- Lets a rover's suspension arm swing 14 degrees up and 10 down on a fixed post. Two work in each arm, one at each end of its boss.
- Boss: stainless steel, 28 mm long, bore reamed to 16 mm; end faces 26 and 36 mm across.
- Post: stainless steel, journal 11.9 mm in diameter and 31.3 mm long, between a 22 mm shoulder and an 18 mm washer.
- The arm should keep about 0.3 mm of end play.
- Radial load on the harder-worked bush: about 50 N at rest, 950 N in a jolt.
- Dry indoor dust, and nobody will grease it.
- 16 a year.

With no grease, the bush itself has to be the slippery part. Acetal runs dry on steel and turns cleanly from bar.

The outside is 16.09 mm for a 16 mm bore, so it holds by its press fit. That squeeze closes the bore, which is therefore turned to 12.05 mm. Even if it closes by the full 0.09 mm, it still clears the 11.9 mm journal.

A length of 10 mm puts the jolt at 950 / (11.9 × 10) = 8 MPa, which acetal bears for a moment. At rest it is 0.4 MPa. Two bushes leave 8 mm free in the middle of the boss.

The flange takes the side thrust. Its thickness follows from the end play: (31.3 − 28 − 0.3) / 2 = 1.5 mm. At 22 mm across it matches the post's shoulder. Chamfers lead it into the boss and onto the post.

CAD program (CadQuery, mm):

```python
"""Pivot bush."""

import cadquery as cq

PIVOT_D = 12
BUSH_D = 16
BUSH_FLANGE = 22
BUSH_T = 1.5
BUSH_L = 10

bore = PIVOT_D + 0.05
outer = BUSH_D + 0.09
length = BUSH_L
flange_d = BUSH_FLANGE
flange_t = BUSH_T

flange = cq.Workplane("XY").circle(flange_d / 2).extrude(flange_t)

sleeve = (
    cq.Workplane("XY")
    .circle(outer / 2)
    .extrude(-length)
    .union(flange)
    .faces(">Z")
    .workplane()
    .hole(bore)
)

# Both mouths of the bore, then the leading edge of the sleeve
sleeve = sleeve.faces("<Z or >Z").edges(cq.selectors.RadiusNthSelector(0)).chamfer(0.3)
sleeve = sleeve.faces("<Z").edges(cq.selectors.RadiusNthSelector(-1)).chamfer(0.5)

result = sleeve
```
